Two identical 4:1 steps are wanted in the gear train of a small battery toy. Each turns loose on a fixed 2 mm steel pin, between stops 7.2 mm apart. Teeth are module 0.5 at 20 degrees, with centres 12.4 mm apart: a 10-tooth pinion drives the part, and the part drives a 40-tooth wheel. Measured from the lower stop, the driving pinion covers the first 3.2 mm. The driven wheel lies from 4.3 to 6.3 mm in one place and from 3.1 to 6.9 mm in the other, where it rises another 0.8 mm as a clutch slips at 0.2 N·m on that wheel, and its shaft has 0.25 mm of end play either way. The gears run lightly greased in a closed case, at up to about 800 rpm. With two in each toy, we need 80,000 a year.

The ratio and the mating teeth set a 40-tooth wheel and a 10-tooth pinion, moulded in one piece. Acetal runs on steel pins with little grease and keeps its size. The wheel is 2 mm wide and sits low, clear of the driven wheel above it. The pinion is 4.5 mm wide, to reach both positions of that wheel.

Slip is the worst load: 0.2/4 = 0.05 N·m on the pinion, or 20 N at its 2.5 mm pitch radius. With the driven wheel risen, its shaft at the upper end of its play and this gear on its lower stop, 2.65 mm of tooth is left in mesh. At a form factor of 0.25 that is 20/(2.65 × 0.5 × 0.25) = 60 MPa, against about 65 for acetal, so there is little in hand.

Ten teeth would be undercut, so the pinion's profile is shifted out by 0.3 module and the wheel's in by as much. A 0.3 mm boss under the wheel keeps its face off the stop. The bore is 2.2 mm.

CAD program (CadQuery, mm):

```python
"""Compound gear. z = 0 is the wheel's underside, 0.3 above the lower stop when the gear rests on it."""

from math import acos, cos, pi, radians, sin, tan
import cadquery as cq

PIN_BORE = 2.2
MODULE, PRESSURE_ANGLE, SHIFT, BACKLASH = 0.5, 20, 0.3, 0.12
PINION_Z = 10
WHEEL_Z = 40
PINION_TIP, PINION_ROOT, WHEEL_TIP, WHEEL_ROOT = 3.1, 1.95, 10.35, 9.2
THRUST = 0.3
WHEEL_W = 2
PINION_W = 4.5


def involute_teeth(count, shift, root, tip, start=0):
    """A spur outline with one tooth on +X."""
    pitch, angle = MODULE * count / 2, radians(PRESSURE_ANGLE)
    base = pitch * cos(angle)
    thickness = MODULE * (pi / 2 + 2 * shift * tan(angle)) - BACKLASH / 2

    def involute(a):
        return tan(a) - a

    def half(r):
        return thickness / (2 * pitch) + involute(angle) - involute(acos(min(base / r, 1)))

    def spot(r, side, k):
        a = 2 * pi * k / count + side * half(r)
        return r * cos(a), r * sin(a)

    middle = (base + tip) / 2
    outline = cq.Workplane("XY", origin=(0, 0, start)).moveTo(*spot(root, -1, 0))
    for k in range(count):
        outline = (
            outline.lineTo(*spot(base, -1, k))
            .threePointArc(spot(middle, -1, k), spot(tip, -1, k))
            .lineTo(*spot(tip, 1, k))
            .threePointArc(spot(middle, 1, k), spot(base, 1, k))
            .lineTo(*spot(root, 1, k))
            .lineTo(*spot(root, -1, k + 1))
        )
    return outline.close()


wheel = involute_teeth(WHEEL_Z, -SHIFT, WHEEL_ROOT, WHEEL_TIP).extrude(WHEEL_W)
pinion = involute_teeth(PINION_Z, SHIFT, PINION_ROOT, PINION_TIP, WHEEL_W).extrude(PINION_W)
post = cq.Workplane("XY").circle(PINION_ROOT).extrude(-THRUST)
bore = cq.Workplane("XY", origin=(0, 0, -THRUST)).circle(PIN_BORE / 2).extrude(THRUST + WHEEL_W + PINION_W)

result = wheel.union(pinion).union(post).cut(bore)
```
